A cam in a clockwork cobbler lifts his hammer arm three times a turn and lets it drop. Views are from the figure's left, where the shaft turns counter-clockwise.

- Shaft: 3.95 mm. A flat, 3.175 mm wide and 1.475 mm from the axis, takes an M3 set screw 4.5 mm beside the follower's mid-plane, toward the figure's right.
- Follower: 1.52 mm thick, nose R1.5, 18 mm from a pivot that is 23 mm from the shaft. Its arm stands clockwise of the line from pivot to shaft: by 23.1° with the hammer down, when it must be clear of the cam, and by 46.3° at the top.
- As it rises past 33.5°, the flat faces 105.5° counter-clockwise of the direction to the pivot.
- The arm loads the follower with 27.5 N mm.
- Torque on the shaft: 12 N mm at most. Speed: up to 35 rpm.

60 a year.

Torque decides the profile. A steady lift spreads the work evenly: each lobe raises the follower 24.4° over 94° of shaft, easing off in the last 14°. Without friction, the shaft needs 27.5 × 24.4 / 87 = 7.7 N mm in the steady part.

That leaves 26° of each third for the fall, 0.12 s at 35 rpm, of which the arm takes 0.1 s. The edge drops straight from the tip, so the arm falls freely.

Friction sets the length of the lift (`HAMMER_RISE`). At the end of the steady part the nose presses with 1.73 N, on a line 4.67 mm from the shaft's axis, and its friction acts 13.96 mm from that axis. With 0.15 for oiled steel on brass, the shaft needs 1.73 × (4.67 + 0.15 × 13.96) = 11.7 N mm, just within the 12. A lift of 78° would give the fall more time, but the same sum then comes to 13.7 N mm, 1.7 too much.

The bottom lies 1.2° of follower travel below the hammer's rest. The nose therefore hangs some 0.35 mm clear, and the blow never reaches the train. The bottom's radius is 7.7 mm, outside the 11 mm hub.

I turn the blank from C360 brass, in which a steel nose runs well, and mill the edge. The inner corner at each drop is R1.7, so that a small cutter gets round it. The rim is 3 mm thick, twice the follower, which covers end shake. The hub is 6 mm long, with the set screw in its middle.

The model, in FreeCAD:

```python
"""Hammer cam."""

import math
import FreeCAD as App
import Part
from FreeCAD import Vector

SHOULDER = (56, 340)
ELBOW_TILT = {1: 30, -1: 0}  # the left elbow is turned out, so that the hammer swings down and inward, onto the heel


def turned(p, angle, about=(0, 0)):
    c, s, x, y = math.cos(math.radians(angle)), math.sin(math.radians(angle)), p[0] - about[0], p[1] - about[1]
    return about[0] + c * x - s * y, about[1] + s * x + c * y


def polar(origin, length, angle):
    return turned((origin[0] + length, origin[1]), angle, origin)


def bearing(a, b):
    return math.degrees(math.atan2(b[1] - a[1], b[0] - a[0]))


def less(a, b):
    return a[0] - b[0], a[1] - b[1]


SECOND = (0.6, 60, 10, 0.4)
CENTRES = lambda stage: stage[0] * (stage[1] + stage[2]) / 2
FAST = polar(SHOULDER, 23, 262.5)
SLOW = polar(FAST, CENTRES(SECOND), -10)
STOUT_BORE = 4
NOSE_R = 1.5
ARM_LEVERS = (12, 13)  # radius at the joint and at the follower; each stands square to its wire at half stroke
ARM_RATIO = {h: ARM_LEVERS[1] / ARM_LEVERS[0] / math.cos(math.radians(tilt)) for h, tilt in ELBOW_TILT.items()}
ARM_NOSE = polar(SHOULDER, 18, 229)
CAM_T, CAM_HUB_D, CAM_HUB_L, CAM_FILLET = 3, 11, 6, 1.7
SWING = {1: (-16, 13), -1: (0, 6)}  # ranges of forearms
HAMMER_RISE, HAMMER_EASE, LOBES = 94, 14, 3  # a steady lift that eases off, then the drop: some 100 blows a minute wound, 55 after three turns
HAMMER_SPARE = 1.5  # the heel stops the hammer so many degrees short of the cam's bottom; the fall takes 0.1 s, of 0.12 s between two lobes when wound


def cam_points(centre, sense, nose, turn, angles):
    """The cam's edge, from the path of the follower's nose as the cam sees it."""
    path = lambda a: less(turned(turned(nose, turn(a), SHOULDER), -sense * a, centre), centre)
    return [polar(path(a), NOSE_R, bearing(path(a - 0.1), path(a + 0.1)) - sense * 90) for a in angles]


def hammer_angle(a):
    """The elbow's angle so many degrees into the lift."""
    top, blow = SWING[1]
    return blow + HAMMER_SPARE - (blow + HAMMER_SPARE - top) * (a - max(0, a - HAMMER_RISE + HAMMER_EASE) ** 2 / (2 * HAMMER_EASE)) / (HAMMER_RISE - HAMMER_EASE / 2)


def hammer_cam_outline():
    start = hammer_angle(0) / (hammer_angle(1) - hammer_angle(0))
    lift = cam_points(FAST, 1, ARM_NOSE, lambda a: hammer_angle(a - start) / ARM_RATIO[1], [start + HAMMER_RISE * k / 19 for k in range(1, 20)])
    bottom = turned(ARM_NOSE, hammer_angle(0) / ARM_RATIO[1], SHOULDER)
    low, foot, drop = math.dist(bottom, FAST) - NOSE_R, bearing(FAST, bottom) - start + 3, bearing((0, 0), lift[-1]) + 360 / LOBES

    # the fillet between the bottom arc and the drop
    fillet_at = low + CAM_FILLET
    bend = math.degrees(math.asin(CAM_FILLET / fillet_at))
    fillet_centre = polar((0, 0), fillet_at, drop - bend)
    arc_end = polar((0, 0), low, drop - bend)
    fillet_middle = polar(fillet_centre, CAM_FILLET, drop + 135 - bend / 2)
    drop_end = polar((0, 0), fillet_at * math.cos(math.radians(bend)), drop)

    edges = []
    for k in range(LOBES):
        at = lambda p: Vector(*turned(p, 360 / LOBES * k), 0)
        rise = Part.BSplineCurve()
        rise.interpolate([at(p) for p in [polar((0, 0), low, foot), *lift]])
        edges += [
            rise.toShape(),
            Part.Arc(at(polar((0, 0), low, foot)), at(polar((0, 0), low, (foot + drop - bend) / 2)), at(arc_end)).toShape(),
            Part.Arc(at(arc_end), at(fillet_middle), at(drop_end)).toShape(),
            Part.LineSegment(at(drop_end), at(turned(lift[-1], 360 / LOBES))).toShape(),
        ]
    return Part.Face(Part.Wire(edges))


ARBOR_TURN = bearing(FAST, SLOW) + 180 / SECOND[2] + 180

outline = hammer_cam_outline()
upper = outline.extrude(Vector(0, 0, CAM_T / 2))
lower = outline.extrude(Vector(0, 0, -CAM_T / 2))
hub = Part.makeCylinder(CAM_HUB_D / 2, CAM_T + CAM_HUB_L, Vector(0, 0, -CAM_T / 2 - CAM_HUB_L))
cam = upper.multiFuse([lower, hub]).removeSplitter()

bore = Part.makeCylinder(STOUT_BORE / 2, 20, Vector(0, 0, -10))
set_screw = Part.makeCylinder(1.5, CAM_HUB_D, Vector(0, 0, -(CAM_T + CAM_HUB_L) / 2), Vector(*polar((0, 0), 1, ARBOR_TURN), 0))

result = cam.cut(bore).cut(set_screw)
Part.show(result)
```
